- **Job:** stiffens the front of a battery cart's deck, where the steering bearing hangs out ahead of the chassis.
- **Datum:** top edge of the chassis's front wall, at mid-width.
- **Neighbours:** the 12.7 mm deck lies on top, its underside at datum height. The 12.7 mm front wall stands behind. Both are steel and can be welded to.
- **Steering axis:** 194 mm ahead. It pushes the deck up with about 2 kN in an emergency stop.
- **Room:** the deck's edge is about 325 mm to each side at 100 mm ahead. A steering plate swings to 90 mm from its axis, with its top 52 mm below the deck. Bumper housings lie 58 mm below the deck at both sides.
- **Environment:** indoors, painted after welding.
- **Quantity:** 150 a year.

The deck needs a deep, closed section close to the steering axis, but only 52 mm of height is free above the swinging plate. I take 101.6 x 50.8 mm box section with a 4.8 mm wall, laid flat. It ends about 2 mm short of the plate's circle, and its underside lies just above the plate.

Its front face stands 102 mm ahead of the wall. That cuts the deck's free overhang to the steering axis from 194 to 92 mm, and the bending in the plate from 2 kN x 194 mm = 388 Nm to 185 Nm.

The length is 620 mm, so it supports nearly the deck's full width and still leaves room at each end for a closing plate. S235 welds readily to both neighbours.

It is stock section, sawn square. One 6 mm hole in the middle of the underside vents the inside while the ends are welded shut.

CAD program (build123d, mm):

```python
"""Beam. The origin is its middle, 50.8 mm ahead of the datum and 25.4 mm below it; the front is -x, and z points up."""

from build123d import *

BEAM, BEAM_WALL, BEAM_HALF = (101.6, 50.8), 4.8, 310


def at(point, way=(0, 0, 1), x=None):
    """The place whose z axis points that way."""
    return Plane(origin=point, z_dir=way, x_dir=x).location


def drilled(d, places, depth):
    """Holes through a wall of the open part."""
    with Locations(*places):
        Hole(d / 2, depth)


def box_tube(w, h, wall, r):
    with BuildSketch() as section:
        RectangleRounded(w, h, r)
        RectangleRounded(w - 2 * wall, h - 2 * wall, r - wall, mode=Mode.SUBTRACT)
    return section.sketch


with BuildPart() as part:
    extrude(Plane.XZ * box_tube(*BEAM, BEAM_WALL, 1.5 * BEAM_WALL), BEAM_HALF, both=True)
    drilled(6, [at((0, 0, -BEAM[1] / 2))], 2 * BEAM_WALL)  # vent

result = part.part
```
